The back of a delivery van is closed by a centre panel between two corner panels.

Datum: the middle of its lower edge, 655 mm above the ground.
- The corner panels are 3 mm plastic. Their edges stand 360 mm either side and run up 871 mm, leaning forward by 50 in a gentle curve, which at mid-height lies 10 mm behind the straight line between its ends. The new panel is glued edge to edge and must carry on their surface, which is crowned across at a 9 m radius.
- Round fittings pass through, square to the surface:
  - two tail lamps, 22 mm necks, 290 mm either side and 145 up
  - an emergency stop switch, 22 mm, in the middle, 495 up
  - a camera, 18 mm, in the middle, 805 up
- A palm strikes the stop with about 50 N.
- Sun, rain, -30 to 60 °C. White. 400 a year.

This is a large, gently curved skin in small numbers, so I form it from ASA sheet over a single-sided mould. An injection tool of this size would never pay at 400 a year. ASA stands the sun under its white paint and matches the neighbours' growth with heat if they are ASA too.

The panel's skin is 3 mm thick, to meet the corner panels' edges flush inside and out. It is 719.6 mm wide, leaving 0.18 mm for glue at each side. After forming, the edges are trimmed and four holes cut square to the surface: 22.25 mm for the lamps, 22.5 for the stop and 18.25 for the camera.

The weak point is the stop switch. The crown rises only 7 mm over the width, so a 3 mm skin alone gives visibly under a palm. Taken as a shallow shell of 9 m radius both ways, in ASA of 2200 MPa, it gives 0.41 x 50 x 9000 / (2200 x 3²) = 9 mm. That is more than its crown, so it may pop inward. A second 3 mm ASA sheet therefore lies behind the switch, 500 mm square, formed on the same mould, with a 50 mm hole to clear the switch's nut. It is glued all over with methacrylate, which sets stiff, so that both sheets bend as one. At 6 mm thick the give falls to about a quarter, 2 to 3 mm. The narrow glued edges still feel it, and I would test that first.

Two stick-on cable mounts, 345 and 645 mm up, land on the second sheet. I ask the wiring's designer to set them 3 mm further forward.

The model, in CadQuery:

```python
"""Tail panel. X is forward, Y left and Z up, from the ground under the van's rear axle; the middle of the panel's lower edge is at (-375, 0, 655)."""

import math
import cadquery as cq

Z = cq.Vector(0, 0, 1)
SIDES = (-1, 1)
HALF_WIDTH, LEAN = 525, 6  # the sides stand upright to the waist and lean in above it
WAIST_Z = 655
EAVES_Z = 1526
TAIL_X = 158
WALL = 3
BUTT = 0.18
TAIL_CROWN = 9000
TAIL_ROWS = [(630, -376, 60), (1060, -362, 60), (1560, -322, 60)]
TAIL_SEAM_Y, TAIL_LAMP_Y, TAIL_LAMP_Z, STOP_Z, REAR_CAMERA_Z = 360, 290, 800, 1150, 1460


def sin(degrees):
    return math.sin(math.radians(degrees))


def cos(degrees):
    return math.cos(math.radians(degrees))


def tan(degrees):
    return math.tan(math.radians(degrees))


def block(x0, x1, y0, y1, z0, z1):
    return cq.Workplane(origin=(x0, y0, z0)).box(x1 - x0, y1 - y0, z1 - z0, centered=False)


def faired(rows, count):
    """Rows at even steps on smooth curves through the given ones."""
    steps = [math.hypot(b[0] - a[0], max(abs(v - u) for u, v in zip(a[1:], b[1:]))) for a, b in zip(rows, rows[1:])]
    rates = [[(v - u) / h for u, v in zip(a, b)] for a, b, h in zip(rows, rows[1:], steps)]
    slopes = [rates[0], *([2 * p * q / (p + q) if p * q > 0 else 0 for p, q in zip(a, b)] for a, b in zip(rates, rates[1:])), rates[-1]]
    out = []
    for i in range(count):
        s, k = i * sum(steps) / (count - 1), 0
        while k < len(steps) - 1 and s > steps[k]:
            s, k = s - steps[k], k + 1
        t, h = s / steps[k], steps[k]
        out.append([(1 + 2 * t) * (1 - t) ** 2 * a + t * (1 - t) ** 2 * h * p + t * t * (3 - 2 * t) * b + t * t * (t - 1) * h * q
                    for a, b, p, q in zip(rows[k], rows[k + 1], slopes[k], slopes[k + 1])])
    return out


def corner_of(reach, half, corner, crown):
    """Where a plan's corner arc has its centre, and the angle at which it meets the crowned end."""
    angle = 0
    for _ in range(8):
        x = reach - crown + (crown - corner) * cos(angle)
        y = half - corner
        angle = math.degrees(math.asin(y / (crown - corner)))
    return x, y, angle


def plan(z, seam, tip, half, corner, crown, steps=(6, 8)):
    """Points round one end of the body at a height: flank, corner, crowned end, corner, flank."""
    way, reach = math.copysign(1, tip - seam), abs(tip - seam)
    x, y, angle = corner_of(reach, half, corner, crown)
    points = [(reach - crown + crown * cos(angle * k / steps[0]), crown * sin(angle * k / steps[0])) for k in range(steps[0])]
    points += [(x + corner * cos(a), y + corner * sin(a)) for a in (angle + (90 - angle) * k / steps[1] for k in range(steps[1] + 1))]
    points += [(-120, half)]
    return [cq.Vector(seam + way * u, way * v, z) for u, v in [(u, -v) for u, v in points[:0:-1]] + points]


def heading(line, k):
    chords = [b - a for a, b in zip(line[max(k - 1, 0):k + 1], line[max(k - 1, 0) + 1:k + 2])]
    return sum((c * (1 / c.Length ** 2) for c in chords), cq.Vector())


def sunk(rows, depth, axis):
    """The same rows of points a depth under the surface; each row stays square to the axis."""
    out, columns = [], list(zip(*rows))
    for i, row in enumerate(rows):
        normals = [heading(row, k).cross(heading(columns[k], i)).normalized() for k in range(len(row))]
        drop = depth * sum(n.dot(axis) for n in normals) / len(row)
        flats = [n - axis * n.dot(axis) for n in normals]
        out.append([p - axis * drop - f * ((depth - drop * n.dot(axis)) / f.Length ** 2) for p, n, f in zip(row, normals, flats)])
    return out


def end_body(rows, depth):
    """Lofts plans into one end of the body, a depth under its skin."""
    marks = [0.0]
    for a, b in zip(rows[0][1:-2], rows[0][2:-1]):
        marks.append(marks[-1] + (b - a).Length)
    wires = []
    for p in sunk(rows, depth, Z):
        bow = cq.Edge.makeSpline(p[1:-1], tangents=[(p[1] - p[0]).normalized(), (p[-1] - p[-2]).normalized()], parameters=marks, scale=False)
        wires.append(cq.Wire.assembleEdges([cq.Edge.makeLine(p[0], p[1]), bow, cq.Edge.makeLine(p[-2], p[-1]), cq.Edge.makeLine(p[-1], p[0])]))
    return cq.Workplane(obj=cq.Solid.makeLoft(wires))


def tail_body(depth=0):
    return end_body([plan(z, TAIL_X, tip, HALF_WIDTH - tan(LEAN) * (z - WAIST_Z), corner, TAIL_CROWN, steps=(14, 6)) for z, tip, corner in faired(TAIL_ROWS, 6)], depth)


skin = tail_body()


def on_tail(y, z):
    """On the outside of the tail, with Z square to it."""
    ray = cq.Edge.makeLine(cq.Vector(-500, y, z), cq.Vector(0, y, z))
    point = ray.intersect(skin.val()).Edges()[0].startPoint()
    return cq.Plane(origin=point, normal=skin.faces("<X").val().normalAt(point))


def bore(d, y, z):
    return cq.Workplane(on_tail(y, z)).circle(d / 2).extrude(10, both=True)


TAIL_HOLES = [(22.25, side * TAIL_LAMP_Y, TAIL_LAMP_Z) for side in SIDES] + [(22.5, 0, STOP_Z), (18.25, 0, REAR_CAMERA_Z)]
SHEET_HALF, NUT_ROOM = 250, 50  # the second sheet, glued behind the stop switch, and its hole round the switch's nut

sheet = (
    tail_body(WALL / 2)  # it starts within the skin, so that the two make one solid
    .intersect(block(-500, 0, -SHEET_HALF, SHEET_HALF, STOP_Z - SHEET_HALF, STOP_Z + SHEET_HALF))
    .cut(tail_body(2 * WALL))
    .cut(bore(NUT_ROOM, 0, STOP_Z))
)

tail = (
    skin
    .intersect(block(-500, 0, BUTT - TAIL_SEAM_Y, TAIL_SEAM_Y - BUTT, WAIST_Z, EAVES_Z))
    .cut(tail_body(WALL))
    .union(sheet)
)
for d, y, z in TAIL_HOLES:
    tail = tail.cut(bore(d, y, z))

result = tail
```
